- Job: the fixed half of a ball slewing ring that carries a steered drive wheel under a mounting plate.
- Datum: the plate's underside, and the steering axis.
- Plate: 24 mm thick, with a 100 mm H7 bore. Eight M8 x 30 screws on a 128 mm circle come down through it and reach 14.6 mm below it.
- Balls: 32 of 12 mm, on a 164 mm circle, 15.5 mm below the datum.
- The turning outer ring has a 166 mm bore and no opening that a ball could pass. The balls go in once both rings are together.
- Two bought lip seals, 156 mm inside and 2.5 mm wide, sit 1.5 and 23 mm below the datum.
- An 80 mm motor boss and a 78 mm gearbox neck stand in the middle. The gearbox floor is 36 mm below the datum.
- Load: 9.81 kN upward, 3.6 kN sideways and 1,170 N m of tipping, with slow swivelling.
- Greased, in dusty halls. 400 a year.

One row of balls must take thrust, side load and tipping together. The race is therefore a gothic arch of 6.3 mm radius, which each 12 mm ball touches at 45 degrees. 42CrMo4 suits this: the race is induction-hardened and ground, while the body stays tough enough to tap.

The ring is turned from tube. Its 88 mm bore passes the motor boss with 4 mm all round. A 4 mm spigot centres it in the plate, and eight tapped holes take the screws.

The outer ring is closed, so the balls enter from this side. A 12.5 mm radial hole runs from the bore to the race for a plug. A 4 mm pin hole crosses it at 56 mm radius. That lies under the plate, whose bore ends at 50 mm, so the pin can't climb out.

Two grooves, 3 mm deep, hold the seals above and below the race. The outside is 162 mm, which leaves 2 mm to the outer ring.

CAD program (CadQuery, mm):

```python
"""Inner ring. Its lower face is z = 0 and z points up, so the plate's underside lies at z = 27."""

import math
import cadquery as cq

PINNED = 0.02  # a dowel's fast side, reamed under size
PILOT = 0.04  # a centring spigot, under its H7 bore
LEAD = 0.5  # lead-in chamfer
WHEEL_D = 250
AXLE = WHEEL_D / 2
HOUSING_TOP = 163
LID_Z = AXLE + HOUSING_TOP  # the underside of the gearbox's lid, above the ground
LID_H = 23
RING_RECESS = 3
RING_H = 31
RING_Z = LID_Z + LID_H - RING_RECESS
BALL_D = 12
BALL_PCD = 164
RACE_GAP = 1
RACE_R = 6.3
RACE_Z = RING_Z + 16.5
INNER_BORE, INNER_H, INNER_SPIGOT, INNER_PCD, INNER_SCREWS = 88, 27, 4, 128, 8
LIP_SEATS = (1.5, 23)
LIP_WIDE = 2.5
LIP_DEEP = 3
FILL_D = 12.5
FILL_PIN = 4
FILL_PIN_R = 56
PLATE_Z = RING_Z + RING_H + 1
PLATE_BORE = 100
INNER_Z = PLATE_Z - INNER_H

INNER_D = BALL_PCD - 2 * RACE_GAP

bore_r = INNER_BORE / 2
outer_r = INNER_D / 2
spigot_r = (PLATE_BORE - PILOT) / 2
ball_r = BALL_PCD / 2
top = INNER_H + INNER_SPIGOT
race_z = RACE_Z - INNER_Z

# a gothic-arch race, which a ball touches at 45 degrees
off = (RACE_R - BALL_D / 2 - 0.02) * math.sqrt(0.5)
half = math.sqrt(RACE_R**2 - (RACE_GAP + off) ** 2) - off
deep = math.sqrt(RACE_R**2 - off**2) - off
touch = RACE_R * math.sqrt(0.5) - off


def lip_groove(z):
    return [(outer_r, z), (outer_r - LIP_DEEP, z), (outer_r - LIP_DEEP, z + LIP_WIDE), (outer_r, z + LIP_WIDE)]


ring = (
    cq.Workplane("XZ")
    .moveTo(bore_r + LEAD, 0)
    .lineTo(outer_r - LEAD, 0)
    .lineTo(outer_r, LEAD)
    .polyline(lip_groove(LIP_SEATS[0]), includeCurrent=True)
    .lineTo(outer_r, race_z - half)
    .threePointArc((ball_r - touch, race_z - touch), (ball_r - deep, race_z))
    .threePointArc((ball_r - touch, race_z + touch), (outer_r, race_z + half))
    .polyline(lip_groove(LIP_SEATS[1]), includeCurrent=True)
    .lineTo(outer_r, INNER_H - LEAD)
    .lineTo(outer_r - LEAD, INNER_H)
    .lineTo(spigot_r, INNER_H)
    .lineTo(spigot_r, top - LEAD)
    .lineTo(spigot_r - LEAD, top)
    .lineTo(bore_r + LEAD, top)
    .lineTo(bore_r, top - LEAD)
    .lineTo(bore_r, LEAD)
    .close()
    .revolve(360, (0, 0, 0), (0, 1, 0))
)

screws = (
    cq.Workplane("XY")
    .polarArray(INNER_PCD / 2, 180 / INNER_SCREWS, 360, INNER_SCREWS)
    .circle(4)
    .extrude(top)
)
fill = cq.Workplane("YZ", origin=(0, 0, race_z)).circle(FILL_D / 2).extrude(INNER_D)
fill_pin = cq.Workplane("XY").center(FILL_PIN_R, 0).circle((FILL_PIN - PINNED) / 2).extrude(top)

result = ring.cut(screws).cut(fill).cut(fill_pin)
```
